Four of these hold a 39 kg spraying drone off the ground, leaning outward by 20°. All distances run up the leg from the skid's axis.

- Foot: stands on an 18 mm skid tube, in a clamp with 4 mm pegs at 23 mm.
- Rungs: two more clamps, with 4 mm pegs at 144 and 337 mm. All pegs enter from the outward and inward sides.
- Top: a 20 mm socket from 468 to 511 mm. A 4 mm screw enters it at 502 mm, 90° clockwise from outward as seen from above.

In a 3 g landing the ground pushes up with 287 N, and the skids may slide. The leg must not stay bent. Keep it light; it will be scratched, splashed and washed. We need 6,000 a year.

Bending decides this part, because the foot stands well outboard of the socket. At the socket's mouth the lever is 468 × sin 20° = 160 mm, so the moment is 46 N·m. A 20 × 1.5 mm tube has a section modulus of 375 mm³ and sees 122 MPa.

The upper rung's peg holes matter as much. They lie in the most stressed sides and cut the modulus to about 270 mm³. With 33 N·m there, the stress is again about 122 MPa, before the rise at the holes' edges. 7075-T6 yields near 480 MPa and so leaves room for rougher landings.

The tube is sawn to 502 mm from stock, cross-drilled in a jig and anodised; nothing is bent or welded. The peg holes are 4.1 mm, through both walls. The 4.5 mm hole near the top goes through one wall only. It faces sideways, where landing hardly stresses the tube.

The model, in FreeCAD:

```python
"""Leg. x runs up it from the tube's lower end, 9 mm from the skid's axis; +z faces inward."""

import math
import FreeCAD as App
import Part
from FreeCAD import Vector

ARM_Z = 540                     # axes of the drone's arms above the floor
SHELL_WALL = 2.2
CLAMP_H = 27
BOTTOM_T = 4
SKID_Z = 15
SPLAY = 20
LEG_D = 20
SKID_D = 18
GEAR_WALL = 1.5
RUNGS = (144, 337)
PAD_Z = ARM_Z - CLAMP_H - BOTTOM_T - SHELL_WALL         # the underside of the shell at the leg sockets
LEG_TOP = (PAD_Z - SKID_Z) / math.cos(math.radians(SPLAY))
LEG_SEAT = 12
SLIT_Z = -21
PEG_D = 4
PEG_AT = 14
CLEAR = {3: 3.4, 4: 4.5}


def tube(outside, wall, length, holes):
    """A tube along x from 0; holes are (x, diameter, directions about the tube from +z)."""
    body = Part.makeCylinder(outside / 2, length).cut(Part.makeCylinder(outside / 2 - wall, length))
    # z to x, x to y
    body.Placement = App.Placement(Vector(0, 0, 0), App.Rotation(Vector(1, 1, 1), 120))
    drills = []
    for x, d, ways in holes:
        for way in ways:
            direction = App.Rotation(Vector(1, 0, 0), way).multVec(Vector(0, 0, 1))
            drills.append(Part.makeCylinder(d / 2, outside, Vector(x, 0, 0), direction))
    return body.cut(drills)


result = tube(LEG_D, GEAR_WALL, LEG_TOP - LEG_SEAT - SKID_D / 2,
              [(s, PEG_D + 0.1, (0, 180)) for s in (PEG_AT, *[r - SKID_D / 2 for r in RUNGS])]
              + [(LEG_TOP + SLIT_Z - SKID_D / 2, CLEAR[4], (90,))])
Part.show(result)
```
